Each end of a grill's fire trough is shut by one of these, 4,000 a year. The trough is 1.2 mm sheet; its outside follows arcs of 404, 194 and 404 mm radius over 30, 120 and 30 degrees, 444 mm wide at the open top. Its edge has a quarter-round flange that stands 2.4 mm outward, with its root 5.5 mm inside the face of the post that the wall's rim touches. Taking that post face as datum, a cross rail lies over the wall's top edge, and its upright flange hangs down 10 to 12 mm inside the datum. Grate guides also dip 3.5 mm inside it. Rim angles pass 7.9 mm outside the trough's flanks. The joint must keep in embers and fat, in the heat of a charcoal fire, and the end should look like a barrel's.

The cross rail decides the depth: its flange reaches 12 mm in from the post, so I set the panel's outer face 16 mm in, which leaves 4 mm. That recess with a raised rim is also what a barrel's end looks like.

Both the draw and the rolled rim call for a soft sheet, DC01, 1.2 mm thick. A laser-cut blank is drawn in two steps, with a 3 mm inside radius at the panel and 2.4 mm in the rim, twice the thickness. The rim is turned back over the trough's flange, trimmed, and rolled down until its lip bears on the outside of the trough. This locks the two sheets together before any welding, and a seam inside then closes the joint. The rim stands 4.8 mm outside the trough, so it passes the rim angles with 3.1 mm to spare. Paint follows.

CAD program (FreeCAD, mm):

```python
"""End wall. Half a drum head, with the end of its chime at x = 0."""

from math import cos, radians, sin, sqrt
import FreeCAD as App
import Part
from FreeCAD import Vector

SIDE_R, BOTTOM_R, SIDE_ANGLE = 404, 194, 30  # the three arcs of the shell's outside
SHEET_T = 1.2  # shell and end walls
RECESS = 16  # of the end wall behind its chime
HEAD_R, CHIME_R = 3, 2.4  # inside radii
BOWL_HALF_W = SIDE_R - (SIDE_R - BOTTOM_R) * cos(radians(SIDE_ANGLE))
HEAD_INSET = 2 * SHEET_T + HEAD_R  # from the shell's outside to the flat of the end wall


def bowl_path(inset=0, x=0):
    """The bowl's section across x, from the front edge down to the back edge."""

    def side_point(angle, side):
        a = radians(angle)
        y = (SIDE_R - inset) * cos(a) - (SIDE_R - BOTTOM_R) * cos(radians(SIDE_ANGLE))
        return Vector(x, side * y, -(SIDE_R - inset) * sin(a))

    bottom = -(SIDE_R - BOTTOM_R) * sin(radians(SIDE_ANGLE)) - (BOTTOM_R - inset)
    front = Vector(x, inset - BOWL_HALF_W, 0)
    back = Vector(x, BOWL_HALF_W - inset, 0)
    return [
        Part.Arc(front, side_point(SIDE_ANGLE / 2, -1), side_point(SIDE_ANGLE, -1)).toShape(),
        Part.Arc(side_point(SIDE_ANGLE, -1), Vector(x, 0, bottom), side_point(SIDE_ANGLE, 1)).toShape(),
        Part.Arc(side_point(SIDE_ANGLE, 1), side_point(SIDE_ANGLE / 2, 1), back).toShape(),
    ]


def chime_section():
    # From the panel out along the shell, round its flange and down onto it: a single seam for a drum's double one
    head_x = HEAD_R - RECESS
    roll_x, roll_y = -SHEET_T - CHIME_R, SHEET_T - CHIME_R
    head_out, roll_out = HEAD_R + SHEET_T, CHIME_R + SHEET_T
    d = sqrt(0.5)

    def point(x, y):
        return Vector(x, y - BOWL_HALF_W, 0)

    def line(a, b):
        return Part.makeLine(point(*a), point(*b))

    def arc(a, b, c):
        return Part.Arc(point(*a), point(*b), point(*c)).toShape()

    return Part.Wire([
        arc(
            (-RECESS - SHEET_T, HEAD_INSET),
            (head_x - head_out * d, HEAD_INSET - head_out * d),
            (head_x, SHEET_T),
        ),
        line((head_x, SHEET_T), (roll_x, SHEET_T)),
        arc(
            (roll_x, SHEET_T),
            (roll_x + CHIME_R * d, roll_y - CHIME_R * d),
            (roll_x - CHIME_R, roll_y),
        ),
        line((roll_x - CHIME_R, roll_y), (roll_x - CHIME_R, 0)),  # rolled down until its edge bears on the shell
        line((roll_x - CHIME_R, 0), (roll_x - roll_out, 0)),
        line((roll_x - roll_out, 0), (roll_x - roll_out, roll_y)),
        arc(
            (roll_x - roll_out, roll_y),
            (roll_x + roll_out * d, roll_y - roll_out * d),
            (roll_x, 2 * SHEET_T),
        ),
        line((roll_x, 2 * SHEET_T), (head_x, 2 * SHEET_T)),
        arc(
            (head_x, 2 * SHEET_T),
            (head_x - HEAD_R * d, HEAD_INSET - HEAD_R * d),
            (-RECESS, HEAD_INSET),
        ),
        line((-RECESS, HEAD_INSET), (-RECESS - SHEET_T, HEAD_INSET)),
    ])


chime = Part.Wire(bowl_path()).makePipeShell([chime_section()], True, False)

panel_top = Part.makeLine(
    Vector(-RECESS, BOWL_HALF_W - HEAD_INSET, 0),
    Vector(-RECESS, HEAD_INSET - BOWL_HALF_W, 0),
)
panel_outline = Part.Wire(bowl_path(HEAD_INSET, -RECESS) + [panel_top])
panel = Part.Face(panel_outline).extrude(Vector(-SHEET_T, 0, 0))

result = chime.fuse(panel).removeSplitter()
Part.show(result)
```
